A robot cell of 420 kg stands on four posts of 101.6 mm square steel tube, and each post needs a foot that spreads its load on a concrete floor and holds it in place. One foot carries about 1.1 kN down and, while the robot works, 50 N sideways. The customers' floors take M12 anchors, which must be drilled and tightened from above with the post standing; their washers are 24 mm across. A conveyor's legs stand close by, so everything must stay within a 240 mm square centred on the post. We need 100 a year.

The load is small: 1.1 kN on a 200 mm square plate is under 0.03 MPa on the concrete. Access to the anchors sets the size. Four Ø14 holes on a 155 mm square put each anchor 26.7 mm outside the planes of the post's faces. A 24 mm washer then clears those planes by 14.7 mm, which leaves room for a weld and a socket. The holes lie 22.5 mm from the plate's edge, and the plate stays inside the 240 mm square allowed.

S235 welds readily to the steel post. At 12.7 mm the plate is far thicker than the load asks, which helps it stay flat when the post is welded on. Outline and holes are laser-cut in one go, with no drilling. R12 corners keep sharp points away from feet and conveyor legs.

The model, in build123d:

```python
"""Foot plate."""

from build123d import *

FOOT_W, FOOT_T, FOOT_R, ANCHOR_D, ANCHOR_PITCH = 200, 12.7, 12, 14, 155


def grid_of(x, y):
    return [(a * x / 2, b * y / 2) for a, b in ((-1, -1), (1, -1), (1, 1), (-1, 1))]


with BuildPart() as foot:
    with BuildSketch():
        RectangleRounded(FOOT_W, FOOT_W, FOOT_R)
        with Locations(*grid_of(ANCHOR_PITCH, ANCHOR_PITCH)):
            Circle(ANCHOR_D / 2, mode=Mode.SUBTRACT)
    extrude(amount=FOOT_T)

result = foot.part
```
